This is the top surface of a tracked mining machine: people step on it in the wet, and it closes a chassis 3,000 × 1,100. Measured from its centre, x to the rear, it rests on 8 mm plates round the rim, beam flanges at y ±228 to ±293 and 80 wide cross beams at x −1,100 and 1,312. A slide base covers x −840 to 1,010, y ±281, and is held through the deck into those flanges by fourteen M12 bolts at y ±264, x −801 to 981 in steps of 297. A console covers x 1,020 to 1,500, y −550 to 370, with M8 screws into tapped pads, 30 square and 12 thick, welded under the deck at (1,100, −430), (1,100, 130), (1,420, −500) and (1,420, 130). Hoses need openings of 130 × 220 at (1,105, −110) and 110 × 470 at (1,420, −210), and a 54 grommet hole at (1,210, 420). Allow 1 kN under one foot; 60 a year.

The deck needs grip for boots but flat seats for the slide base and the console. Rolled tread plate would put its pattern under both. I take plain 5 mm S235 sheet and emboss the tread on the turret press, which also punches the openings: bars 30 long and 1.5 high, every 50, turned 45° alternately. The pattern stops short of the slide base and the console.

The widest strip without support is 456, just ahead of the slide base, between the two long beams. One foot spread over 250 of width gives 1,000 × 456 / 4 / 1,042 = 109 MPa, so 5 mm is enough.

The M12 holes are 15, to take up the scatter of a welded frame. They are drilled in a jig. The outer edges and those of the hose openings are broken by 0.5, for hands and hoses.

CAD program (build123d, mm):

```python
"""Deck."""

from math import acos, dist, sin, tan
from build123d import *

SIDES = (-1, 1)  # left, right
CLEAR = {6: 6.6, 8: 9, 10: 11, 12: 13.5, 16: 17.5, 20: 22, 24: 26}  # ISO 273 medium
EDGE_BREAK = 0.5  # ground off the cut edges that a hand meets, before painting
DECK_L = 3000
DECK_W = 1100
DECK_T = 5
HOSE_WAYS = ((1105, -110, 130, 220), (1420, -210, 110, 470))  # x, y, length, width of the openings under the console
AIR_WAY = (1210, 420)
LARGE_WAY = 54
TREAD_L, TREAD_W, TREAD_H, TREAD_PITCH = 30, 6.5, 1.5, 50  # the tread is embossed, and coarser than rolled tread plate
CONSOLE_X0 = 1020
CONSOLE_Y1 = 370
FLOOR_SCREWS = ((1100, -430), (1100, 130), (1420, -500), (1420, 130))
BASE_X0 = -840
BASE_W = 562
BASE_BOLT_Y, BASE_BOLT_XS = 264, [90 + 297 * k for k in range(-3, 4)]


def corner_arc(before, corner, after, radius):
    """Start, middle and end of the arc that rounds a corner."""
    back, ahead = (before - corner).normalized(), (after - corner).normalized()
    half = acos(back.dot(ahead)) / 2
    return corner + back * (radius / tan(half)), corner + (back + ahead).normalized() * (radius / sin(half) - radius), corner + ahead * (radius / tan(half))


def lines_and_arcs(arcs):
    for (_, _, start), arc in zip(arcs, arcs[1:]):
        if (start - arc[0]).length > 1e-6:
            Line(start, arc[0])
        if (arc[0] - arc[2]).length > 1e-6:
            ThreePointArc(*arc)


def outline(*corners):
    """A face through corners (x, y), or (x, y, radius) where the corner is rounded."""
    points = [Vector(*c[:2]) for c in corners]
    arcs = [corner_arc(points[k - 1], points[k], points[(k + 1) % len(points)], c[2]) if c[2:] and c[2] else [points[k]] * 3 for k, c in enumerate(corners)]
    with BuildSketch() as sketch:
        with BuildLine():
            lines_and_arcs([arcs[-1], *arcs])
        make_face()
    return sketch.sketch


def oblong(x0, x1, y0, y1, r=0):
    return outline((x0, y0, r), (x1, y0, r), (x1, y1, r), (x0, y1, r))


def centred(length, width, r=0, x=0, y=0):
    return oblong(x - length / 2, x + length / 2, y - width / 2, y + width / 2, r)


def holes(d, places):
    """Through holes along z."""
    with Locations(*places):
        Hole(d / 2)


def window(sketch, t):
    extrude(sketch, t, mode=Mode.SUBTRACT)


def break_edges(piece, both=True, axis=Axis.Z):
    """Chamfers the edges that a plate or section has so far: at both ends of the axis, or on top only where it lies on another piece."""
    under, *_, top = piece.edges().group_by(axis)
    chamfer(under + top if both else top, EDGE_BREAK)


def embossed(plate, form, places):
    """A flat plate with a form raised at many places, and the same hollow under each."""
    (root, *skin), (under, *faces, top) = form.faces().sort_by(Axis.Z), plate.faces().sort_by(Axis.Z)
    for face in (under, top):
        level = [Pos(0, 0, face.center().Z) * place for place in places]
        faces.append(Face(face.outer_wire(), [*face.inner_wires(), *[place * root.outer_wire() for place in level]]))
        faces += [place * flank for place in level for flank in skin]
    return Solid(Shell(faces))


def treads():
    """x, y and angle of each bar of the tread; the deck is plain under slide and console."""
    nx, ny = (round(size / 2 / TREAD_PITCH) - 1 for size in (DECK_L, DECK_W))
    bars = [(i * TREAD_PITCH, j * TREAD_PITCH, 45 if (i + j) % 2 else -45) for j in range(-ny, ny + 1) for i in range(-nx, nx + 1)]
    return [(x, y, angle) for x, y, angle in bars if (x < BASE_X0 - 18 or abs(y) > BASE_W / 2 + 18) and (x < CONSOLE_X0 - 18 or y > CONSOLE_Y1 + 18) and dist((x, y), AIR_WAY) > 60]


with BuildPart() as bar:
    extrude(centred(TREAD_L + 2 * TREAD_H, TREAD_W + 2 * TREAD_H), TREAD_H, taper=45)
with BuildPart() as deck:
    extrude(centred(DECK_L, DECK_W), DECK_T)
    for x, y, length, width in HOSE_WAYS:
        window(centred(length, width, 5, x, y), DECK_T)
    break_edges(deck)
    holes(CLEAR[12] + 1.5, [(x, s * BASE_BOLT_Y) for x in BASE_BOLT_XS for s in SIDES])
    holes(CLEAR[8], FLOOR_SCREWS)
    holes(LARGE_WAY, [AIR_WAY])

result = embossed(deck.part, bar.part, [Pos(x, y) * Rot(0, 0, angle) for x, y, angle in treads()])
```
